- Holds a chiller's clear level tube upright behind a slot in the front, and gives the 7 mm red float a background against which it can be read.
- Datum: the tube's axis, level with the slot's lower end; x to the right, y to the rear.
- Slot: 10 mm wide, z 0 to 89, in a front panel whose inner face is at y -17. The panel goes on after the bracket, from the right; its left edge is folded back to y -10 and must pass in front of the bracket.
- Tube: flexible, 12 mm outside, up to z 111.5. It is pushed in from below. A hose clamp ends at z -16.5, and a barb inside the tube swells it to 13 mm at z -11.5.
- Mounting face: a steel upright's flange at y 31, flat from x -33.5 to -18.5. M4 screws come through it from behind at x -25, z 1.5 and 31.5.
- Side walls at x -34.5 and 13.
- Load: tube and coolant, under 1 N. Dry indoor air.
- 2,000 a year.

The bracket is a channel: a back plate with two legs that reach forward round the tube. It is cut by laser from 1 mm steel DC01 and bent twice. With less than 1 N to carry, this sheet is ample, and 2,000 a year don't justify a press tool.

The back plate lies on the upright's flange and takes two M4 press nuts, because the screws come from behind and 1 mm of sheet is too thin for an M4 thread. It is 43.5 mm wide and spans the whole slot, and it is painted black, so the red float stands out.

The legs lie at z -14.5 and 95.5, outside the slot's ends, so they hide nothing that the slot shows. The upper hole is 11.7 mm and squeezes the 12 mm tube by 0.3 mm, which holds it without a clip. The lower leg sits 1.5 mm above the hose clamp, close to the barb. Its hole is 14 mm, so the swollen tube stays free.

The part in OpenSCAD (millimetres):

```openscad
// Gauge bracket. Dark channel behind the slot; the upper leg grips the tube, the lower clears it where the barb swells it.
// The origin is on the floor, under the middle of the chiller's front; the brief's datum lies at x 126, y 18, z 318.5.

$fn = 96;

HALF = 140;
THIN = 1;                          // sheet; every inside radius is one thickness
POST = 91;                         // left edge of the front panel, folded back to POST_RETURN
POST_RETURN = 8;
FRONT_GAP = 0.5;
CHEEK = POST - FRONT_GAP;
CHEEK_BACK = 50;
CHEEK_SCREW = CHEEK + 10.5;
GAUGE_X = 126;
GAUGE_Y = 18;
GAUGE_CLIPS = [304, 414];
HOSE_D = 12;
NUT_HOLE = 5.4;                    // M4
SCREW_Z = [320, 350];

y = CHEEK_BACK - 1.5 * THIN;
low = GAUGE_CLIPS[0];
high = GAUGE_CLIPS[1];
start = CHEEK + 3;
end = HALF - 3;
eps = 0.01;

// A hole along z through the sheet that lies at the origin.
module pierce(d, reach = 4) {
    cylinder(d = d, h = 2 * reach, center = true);
}

// Area enclosed by one skin of the sheet, at a distance from its middle line.
module skin(front, side, radius) {
    hull() {
        translate([front, low - side])
            square([1, high - low + 2 * side]);
        for (z = [low - side + radius, high + side - radius])
            translate([y + side - radius, z])
                circle(radius);
    }
}

// Folded sheet: back and two legs, open to the front.
module section() {
    difference() {
        skin(POST_RETURN + 1, THIN / 2, 2 * THIN);
        skin(POST_RETURN + 1 - eps, -THIN / 2, THIN);
    }
}

difference() {
    translate([start, 0, 0])
        rotate([90, 0, 90])
            linear_extrude(end - start)
                section();

    // gauge tube
    translate([GAUGE_X, GAUGE_Y, low])
        pierce(HOSE_D + 2);
    translate([GAUGE_X, GAUGE_Y, high])
        pierce(HOSE_D - 0.3);

    // press nuts for the screws through the upright
    for (z = SCREW_Z)
        translate([CHEEK_SCREW, CHEEK_BACK - THIN, z])
            rotate([90, 0, 0])
                pierce(NUT_HOLE);
}
```
